- Shuts the back of a robot joint's gear and centres the motor's front bearing on it.
- Datum: the gear ring's rear face; distances rearward, angles counterclockwise seen from the gear.
- Gear ring: 110 mm across, with an 89.99 spigot standing out 2. Twelve M4 screws on a 100 circle, the first at 15°, clamp this part and the ring at 4.8 kN each. A 3 mm dowel at 180° on that circle stands out 3; it must not disturb the centring.
- Sealed ball bearing, 42 across, from 4 to 11, bonded in.
- Wave generator's hub, 32 across, passes through.
- Motor case: flange 108, face at 9.5, bore 90.04; three M3 on a 102 circle from 0°, and a 3 mm dowel at 300°. It covers the M4 heads.
- Motor reaction 3 N·m. Grease in front.
- 300 a year.

Two bores on one axis are the heart of this part: 90 mm over the gear's spigot and 42.02 round the bearing. It is a disc, so I turn it from 6061 bar from both sides, then drill it and mill the slot for the gear's dowel.

It is 110 across and 9.5 thick, and a 90.03 spigot 1.5 long behind centres the motor's case. In front of the bearing a lip 1.7 thick closes in to 40 mm; the bearing stops there, and the 32 mm hub passes freely.

The M4 heads are sunk 4.5 mm, half a millimetre below the case's face, with 5 mm of plate under them. At 4.8 kN a head presses with about 210 MPa, which 6061-T6 bears.

The gear's dowel enters a slot 3.6 by 3.02 that lies along the radius. It stops the plate from turning, and leaves the centring to the spigot.

The model, in CadQuery:

```python
"""Bearing plate 32. Shuts the gear, and centres the rotor's front bearing on the circular spline, the gear ring. That ring's rear face, the brief's datum, lies at z = -129; rearward is -z."""

import cadquery as cq

SLIP = 0.04  # by which the motor case's bore is wider than the stator; half of it is the play round the bearing and across the slot
FIT = 0.01  # play of the rear spigot in the motor case's bore
BREAK = 0.3
CLEAR = {3: 3.4, 4: 4.5, 5: 5.5, 6: 6.6, 8: 9.0}
HEAD = {3: 5.5, 4: 7.0, 5: 8.5, 6: 10.0}  # ISO 4762

SHOULDER = 1.0
RING_SPIGOT = 2.0
CASE_WALL = 3.0
CASE_SPIGOT = 1.5
PIN_D = 3
PIN_ANGLE = 180
CASE_PIN_ANGLE = 300
PIN_SLOT = (3.6, PIN_D + SLIP / 2)  # length and width, for each end of the circular spline's dowel; it lies along the radius, so that the spigots alone centre the gear

# z = 0 on the housing's face, the output toward +z, the housing's neck toward +x
wall = 10  # the housing's front wall
roller = ("RB5013", 50, 80, 13, 64)  # crossed roller bearing: name, bore, outside, width, roller circle
lip = 8  # from that bearing to the cup
ring = (110, 100, 90, 14)  # circular spline: outside, screw circle, spigots, width
ring_screws = (4, 25, 12)  # thread, length, count
ring_pin = 20  # length
cup = (81, 42, 52, 4)  # flexspline: outside, length, boss, floor
plate = 9.5  # the bearing plate's thickness
bearing = ("6806", 30, 42, 7)  # the rotor's two: name, bore, outside, width
stator = (90, 56, 28, 16)  # outside, bore, length over the windings, stack

z_web = -wall - roller[3] - lip - cup[1]
z_case = z_web - plate
z_motor = z_case - CASE_SPIGOT
case_d = stator[0] + 2 * CASE_WALL
case_circle = case_d + 2 * CASE_WALL
flange_d = case_d + 4 * CASE_WALL

pin_slot_depth = (ring_pin - ring[3]) / 2 + 1
ring_head_z = z_case + ring_screws[0] + 0.5

floor, seat = z_web - RING_SPIGOT - BREAK, z_motor + bearing[3]
flange_r = max(flange_d, ring[0]) / 2
case_spigot_r = (stator[0] + SLIP - FIT) / 2
ring_spigot_r = ring[2] / 2
shoulder_r = bearing[2] / 2 - SHOULDER
bearing_r = (bearing[2] + SLIP / 2) / 2

# (r, z) points: down the outside, then up the bore
profile = [
    (flange_r - BREAK, z_web),
    (flange_r, z_web - BREAK),
    (flange_r, z_case),
    (case_spigot_r, z_case),
    (case_spigot_r, z_motor + BREAK),
    (case_spigot_r - BREAK, z_motor),
    (bearing_r + BREAK, z_motor),
    (bearing_r, z_motor + BREAK),
    (bearing_r, seat),
    (shoulder_r, seat),
    (shoulder_r, floor),
    (ring_spigot_r, floor),
    (ring_spigot_r, z_web - BREAK),
    (ring_spigot_r + BREAK, z_web),
]
piece = cq.Workplane("XZ").polyline(profile).close().revolve(360, (0, 0, 0), (0, 1, 0))

# the circular spline's screws, with their heads sunk from the rear
size, _, count = ring_screws
rear = cq.Workplane("XY", origin=(0, 0, z_motor))
piece = (
    piece.copyWorkplane(rear)
    .polarArray(ring[1] / 2, 180 / count, 360, count)
    .circle(CLEAR[size] / 2)
    .cutBlind(z_web - z_motor)
    .copyWorkplane(rear)
    .polarArray(ring[1] / 2, 180 / count, 360, count)
    .circle((HEAD[size] + 0.5) / 2)
    .cutBlind(ring_head_z - z_motor)
)

# the motor case's M3 threads and its pin
case_face = cq.Workplane("XY", origin=(0, 0, z_case))
piece = (
    piece.copyWorkplane(case_face)
    .polarArray(case_circle / 2, 0, 360, 3)
    .circle(3 / 2)
    .cutBlind(plate)
    .copyWorkplane(case_face)
    .polarArray(case_circle / 2, CASE_PIN_ANGLE, 360, 1)
    .circle(PIN_D / 2)
    .cutBlind(plate)
)

# the slot for the circular spline's dowel
result = (
    piece.copyWorkplane(cq.Workplane("XY", origin=(0, 0, z_web)))
    .polarArray(ring[1] / 2, PIN_ANGLE, 360, 1)
    .slot2D(*PIN_SLOT)
    .cutBlind(-pin_slot_depth)
)
```
